- Carries a mitre gear in a robot's wrist and takes its drive from a coupling behind.
- Datum: the point where its axis crosses that of the mating gear; distances run backwards.
- Mitre gear: 15 mm bore, from 13 to 30 mm, 5 mm key; its teeth meet about 17 mm from the datum.
- The mating gear's shaft, also 15 mm thick, ends 10.4 mm from the datum.
- Bearing 6804 (20 × 32 × 7) at 47 to 54 mm. Bearing 6004 (20 × 42 × 12) at 173 to 185 mm, its outer ring held in the housing. The bore between them is 32 mm up to 60 mm from the datum, then widens to 36 mm.
- Sliding coupling, 20 mm bore, 6 mm key, from 195 mm; the next shaft begins at 221 mm.
- 15 N m peak, reversing, 3,600 rpm; gear end in grease.
- 600 a year.

The mitre gear's teeth lie about 33 mm ahead of the nearer bearing's middle. At 15 N m its teeth push with 15 / 0.017 = 880 N, which bends the 20 mm shaft there to about 38 MPa. The 15 mm neck at the step has it harder: 880 N at 13 mm bend it to 35 MPa and the torque twists it to 23 MPa, which together count as 52 MPa. Tripled for the sharp corner and the keyseat, that is about 160 MPa. C45 stands some 250 MPa in reversed bending, so it carries this too.

The gear's back rests on the step from 15 to 20 mm, and a circlip in front keeps it on, so on this shaft its mesh depends only on the length from that step to the rear bearing's shoulder. Between the bearings runs a 25 mm collar, 119 mm long. It gives both inner rings a shoulder and keeps the bar's own surface. A second circlip behind the 6004 fixes the shaft endways at that bearing.

The front end stops 10.4 mm from the crossing point, clear of the other shaft. The rear end stops at 220 mm, 1 mm before the next one. Keyseats of 12 and 20 mm serve gear and coupling. The shaft is turned end for end, milled, and ground on its seats between centres.

The part in build123d (millimetres):

```python
"""Front stub."""

from typing import NamedTuple
from build123d import *

FRONT = (1, 0, 0)
UP = (0, 0, 1)
STOCK = 3
LEAD = 0.5
JOURNAL = 0.01
PITCH = {3: 0.5, 4: 0.7, 5: 0.8, 6: 1, 8: 1.25, 10: 1.5, 12: 1.75, 16: 2, 20: 2.5}
WRIST_REAR = -190
SHAFT_D = 20
MITRE_BORE = 15
JOURNAL_D = SHAFT_D + JOURNAL
MITRE_BACK, MITRE_NOSE = 30, 13  # from the apex


class Seat(NamedTuple):
    """A milled round face or bore. at: the middle of its floor; boss: a spigot that stays; fit: the wall is finished to H7 or h7."""
    name: str
    at: Location
    d: float
    high: float
    fit: bool = False
    boss: float = 0


class Flat(NamedTuple):
    """A face that is milled right across."""
    name: str
    at: Location
    size: tuple
    high: float = STOCK + 1


class Groove(NamedTuple):
    """A circlip's groove in a bore, DIN 472. at: the middle of its lower flank."""
    name: str
    at: Location
    d: float
    wide: float
    bore: float


class Keyseat(NamedTuple):
    """DIN 6885 A. at: the middle of its floor."""
    name: str
    at: Location
    long: float
    wide: float
    high: float


class Holes(NamedTuple):
    """kind: drill, tap or ream. sink: a counterbore (diameter, height) that stands above each place; through: the hole ends in the open."""
    name: str
    places: list
    d: float
    deep: float
    kind: str = "drill"
    sink: tuple = ()
    through: bool = False
    pitch: float = 0

    def thread_pitch(self):
        return self.pitch or PITCH[self.d]

    def core(self):
        """Diameter and depth of the tap drill's hole."""
        return round(self.d - self.thread_pitch() + 0.01, 1), self.deep + 3 * self.thread_pitch()


def cutters(f):
    """What a feature takes away."""
    if isinstance(f, Seat):
        r, b, lead = f.d / 2, f.boss / 2, LEAD * f.fit
        outer = [(r, f.high - lead), (r + lead, f.high)] if lead and not b else [(r, f.high)]
        inner = [(b - lead, f.high), (b, f.high - lead)] if lead and b else [(b, f.high)]
        return [turned([(b, 0), (r, 0), *outer, *inner]).moved(f.at)]
    if isinstance(f, Groove):
        return [turned([(0, 0), (f.d / 2, 0), (f.d / 2, f.wide), (0, f.wide)]).moved(f.at)]
    if isinstance(f, Holes):
        top = [(f.sink[0] / 2, 0), (f.sink[0] / 2, f.sink[1]), (0, f.sink[1])] if f.sink else [(0, 0)]
        core, drilled = f.core() if f.kind == "tap" and not f.through else (0, 0)
        end = [(0, -drilled), (core / 2, -drilled), (core / 2, -f.deep)] if core else [(0, -f.deep)]
        hole = turned([*end, (f.d / 2, -f.deep), (f.d / 2, 0), *top])
        return [hole.moved(at) for at in f.places]
    with BuildPart() as pocket:
        with BuildSketch(Plane(f.at)):
            Rectangle(*f.size) if isinstance(f, Flat) else SlotOverall(f.long, f.wide)
        extrude(amount=f.high + isinstance(f, Keyseat))
    return [pocket.part]


def machine(features):
    """Cuts seats, faces and grooves, then holes, from the part that is being built."""
    for drilled in (False, True):
        tools = [tool for f in features if isinstance(f, Holes) == drilled for tool in cutters(f)]
        if tools:
            add(tools, mode=Mode.SUBTRACT)


def turned(profile):
    """The body that a closed profile (radius, z) sweeps about z."""
    with BuildPart() as body:
        with BuildSketch(Plane.XZ):
            with BuildLine():
                Polyline(*profile, close=True)
            make_face()
        revolve(axis=Axis.Z)
    return body.part


def stepped(steps, lead=LEAD, inside=False):
    """Points (radius, z) along steps (diameter, from, to, and a larger chamfer at the end), with a lead-in on each edge that stands out."""
    points, way = [], -1 if inside else 1
    for k, (d, z0, z1, *bevel) in enumerate(steps):
        end = bevel[0] if bevel else lead
        before, after = (steps[i][0] if 0 <= i < len(steps) else d - 99 * way for i in (k - 1, k + 1))
        r = d / 2
        points += [(r - lead * way, z0), (r, z0 + lead)] if d and (d - before) * way > 3 * lead > 0 else [(r, z0)]
        points += [(r, z1 - end), (r - end * way, z1)] if d and (d - after) * way > 3 * lead > 0 else [(r, z1)]
    return points


class Round(NamedTuple):
    """A turned piece: steps (diameter, from, to) along z, outside and inside; grooves (diameter, from, to) for circlips."""
    outside: list
    inside: list = []
    grooves: list = []
    lead: float = LEAD

    def body(self):
        bore = stepped(self.inside, self.lead, True) if self.inside else [(0, self.outside[0][1]), (0, self.outside[-1][2])]
        with BuildPart() as piece:
            add(turned(stepped(self.outside, self.lead) + bore[::-1]))
            for d, z0, z1 in self.grooves:
                add(turned([(d / 2, z0), (d, z0), (d, z1), (d / 2, z1)]), mode=Mode.SUBTRACT)
        return piece.part


class Bearing(NamedTuple):
    size: str
    bore: int
    d: int
    wide: int

    def land(self):
        return 0.32 * (self.d - self.bore)


B6004 = Bearing("6004", 20, 42, 12)
B6804 = Bearing("6804", 20, 32, 7)
CIRCLIP = {12: (11.5, 1, 1.1, 3.3), 15: (14.3, 1, 1.1, 3.6), 20: (19, 1.2, 1.3, 4)}  # DIN 471: groove, thickness, groove's width, lug
KEYS = {15: (5, 5, 3, 2.3), 20: (6, 6, 3.5, 2.8), 35: (10, 8, 5, 3.3)}  # DIN 6885 by shaft: width, height, depth in the shaft and in the hub


def key_place(shaft, z):
    """The floor of a keyseat on the +x side of a shaft along z."""
    return Plane((shaft / 2 - KEYS[shaft][2], 0, z), UP, FRONT).location


def keyseat(shaft, z, long):
    return Keyseat(f"keyseat {KEYS[shaft][0]} x {long}", key_place(shaft, z), long, KEYS[shaft][0], KEYS[shaft][2])


FRONT_BEARING, NOSE_BEARING = -WRIST_REAR - 5 - B6004.wide, 47  # from the apex


def clip_groove(shaft, z, way=1):
    """The groove for a circlip that bears at z and lies on that side of it."""
    return (CIRCLIP[shaft][0], *sorted((z, z + way * CIRCLIP[shaft][2])))


COLLAR_D = 25  # bright bar
MITRE_END = MITRE_NOSE - 2.6
MITRE_KEY = (MITRE_NOSE + MITRE_BACK) / 2
FRONT_STUB_END = -WRIST_REAR + 30
FRONT_STUB = Round([(MITRE_BORE, MITRE_END, MITRE_BACK), (JOURNAL_D, MITRE_BACK, NOSE_BEARING + B6804.wide), (COLLAR_D, NOSE_BEARING + B6804.wide, FRONT_BEARING), (JOURNAL_D, FRONT_BEARING, FRONT_STUB_END)],
                   grooves=[clip_groove(MITRE_BORE, MITRE_NOSE, -1), clip_groove(SHAFT_D, FRONT_BEARING + B6004.wide)])
FRONT_STUB_CUTS = [keyseat(MITRE_BORE, MITRE_KEY, 12), keyseat(SHAFT_D, FRONT_STUB_END - 14, 20)]
shape = FRONT_STUB
cuts = FRONT_STUB_CUTS

with BuildPart() as piece:
    add(shape.body())
    machine(cuts)

result = piece.part
```
